We need a cover for the service opening in the back of a laboratory incubator. The opening is 90 mm wide and 130 mm high, in a flat 1 mm steel rear panel. Take its centre as datum. Two M4 nuts sit in the panel on the vertical centre line, 77 mm above and 77 mm below. Behind the opening is a room with 24 V electronics that give off a little heat, so the cover must leave at least 400 mm² open to air, with no gap wider than 5 mm. Users take it off by hand tool to reach a cable port, so its edges must be safe to touch. It carries no load. Dry indoor air. 3,000 a year.

A flat plate does the job, since nothing loads it and the panel behind is flat. I cut it by laser from 1 mm galvanised sheet, which needs no paint indoors.

At 118 x 174 mm it overlaps the opening by 14 mm at the sides and 22 mm above and below. That leaves 10 mm of sheet beyond each screw centre. The two 4.8 mm holes give M4 screws some play.

Three upright slots, 4.5 x 42 mm, pass the air: 3 x 185 = 555 mm². They sit in the upper half, where warm air gathers, with 7 mm webs between them. The outline and slots are broken by 0.3 mm for the user's fingers, and the corners have a 3 mm radius.

The model, in CadQuery:

```python
"""Port cover, in the incubator's coordinates: z is up, and y points out of its back.

The centre of the opening, on the panel's outer face, lies at (-140, 481, 483).
"""

import cadquery as cq

SHEET = 1
DEPTH = 481
EDGE_BREAK = 0.3  # on the outline and the slots
CLEAR = 4.8
PORT_COVER_X, PORT_COVER_Z = -140, 483

plane = cq.Workplane("XZ", origin=(PORT_COVER_X, DEPTH + SHEET, PORT_COVER_Z))

slots = plane.center(0, 28).rarray(11.5, 1, 3, 1).slot2D(42, 4.5, 90).extrude(SHEET)
screws = plane.rarray(1, 154, 1, 2).circle(CLEAR / 2).extrude(SHEET)

# Chamfers the outline and the openings of the sheet, on both sides; the holes for screws stay square.
cover = (
    plane.rect(118, 174)
    .extrude(SHEET)
    .edges("|Y")
    .fillet(3)
    .cut(slots)
    .faces("|Y")
    .edges()
    .chamfer(EDGE_BREAK)
    .cut(screws)
)

result = cover
```
